Three of these carry a silicon wafer on a robot's blade, seal 50 kPa of vacuum against it and drain its charge to the metal below; 450 are needed a year. Measured from the blade's top face, the seat is a cone of 20° a side with a 7.2 mm mouth, then a 6.6 mm land whose lower edge lies 0.95 mm down, then a 45° chamfer out to an 8 mm room with its floor 2.9 mm down; a 5 x 1 mm O-ring on the pad must snap below the land. The wafer rides 1.2 mm above the top face, presses with up to 1 N besides the suction and may slope by 1°, a late release can pull the pad up with 4.2 N, the blade's nearest edge is 10.7 mm from the seat's axis, and worn pads must come out from above in clean-room air.

The wafer needs a hard, clean contact that conducts slightly, so the pad is static-dissipative PEEK. Rim, ball and ring groove are turned in one chucking, so that they run true.

A 12.5 mm dish pulls with 123 mm² x 0.05 MPa = 6.1 N, inside a flat rim on a 17 mm disc. Below it, a ball of radius 3.7 mm touches the cone on a 7 mm circle, between land and mouth. The ball's centre is only 0.27 mm under the wafer, so tilting hardly shifts the rim. The disc clears the blade by 0.2 mm, which allows 1.3°.

The 6.5 mm collar passes the land. The groove's upper side ends 0.1 mm below the land, so it pushes the O-ring right through. A 3.2 mm counterbore in the foot gives a hook, put down the 2 mm port, a ledge to pull on.

The model, in OpenSCAD:

```openscad
// Suction pad, rim up. z = 0 is the blade's underside; the blade's top face lies at z = PLATE.

$fn = 96;

PLATE = 3.5;
PAD_D = 17;
PAD_DISC = 1;
PAD_GAP = 0.2;
PAD_EDGE = 0.1;
DISH_D = 12.5;
DISH_FLOOR_D = 11.5;
DISH_DEEP = 0.35;
PAD_MOUTH_D = 2.9;
PAD_BORE = 2;
// suction pulls the ball into its ground cone, which seals it and earths the pad
BALL_R = 3.7;
SEAT_MOUTH_D = 7.2;
SEAT_ANGLE = 20;
ORING_BORE = 5;
// the groove's top ends below the land, and so drives the ring right through
GROOVE_Z = 1.35;
GROOVE_W = 1.1;
// end of the stem
COLLAR_D = 6.5;
COLLAR_H = 0.5;
COLLAR_LEAD = 0.2;
// counterbore in the foot: a hook through the port pulls a worn pad out by its ledge
HOOK_D = 3.2;
HOOK_DEEP = 0.6;
SEAT_APEX_Z = PLATE - SEAT_MOUTH_D / 2 / tan(SEAT_ANGLE);
BALL_Z = SEAT_APEX_Z + BALL_R / sin(SEAT_ANGLE);
RIM_Z = PLATE + PAD_GAP + PAD_DISC;
ARC_STEPS = 16;

function ball_radius_at(z) = sqrt(pow(BALL_R, 2) - pow(BALL_Z - z, 2));

// Drawn at the heights at which it sits in the blade
under = PLATE + PAD_GAP;
groove_top = GROOVE_Z + GROOVE_W;
foot = GROOVE_Z - COLLAR_H;
floor = RIM_Z - DISH_DEEP;

// The ball's flank, from the groove up to just short of the disc
ball = [
    for (i = [0 : ARC_STEPS - 1])
        let (z = groove_top + (under - groove_top) * i / ARC_STEPS)
            [ball_radius_at(z), z]
];

module pad() {
    rotate_extrude()
        polygon(concat([
            [ball_radius_at(under), under],
            [PAD_D / 2, under],
            [PAD_D / 2, RIM_Z - PAD_EDGE],
            [PAD_D / 2 - PAD_EDGE, RIM_Z],
            [DISH_D / 2, RIM_Z],
            [DISH_FLOOR_D / 2, floor],
            [PAD_MOUTH_D / 2, floor],
            [PAD_BORE / 2, floor - (PAD_MOUTH_D - PAD_BORE) / 2],
            [PAD_BORE / 2, foot + HOOK_DEEP],
            [HOOK_D / 2, foot + HOOK_DEEP],
            [HOOK_D / 2, foot],
            [COLLAR_D / 2 - COLLAR_LEAD, foot],
            [COLLAR_D / 2, foot + COLLAR_LEAD],
            [COLLAR_D / 2, GROOVE_Z],
            [ORING_BORE / 2, GROOVE_Z],
            [ORING_BORE / 2, groove_top]
        ], ball));
}

pad();
```
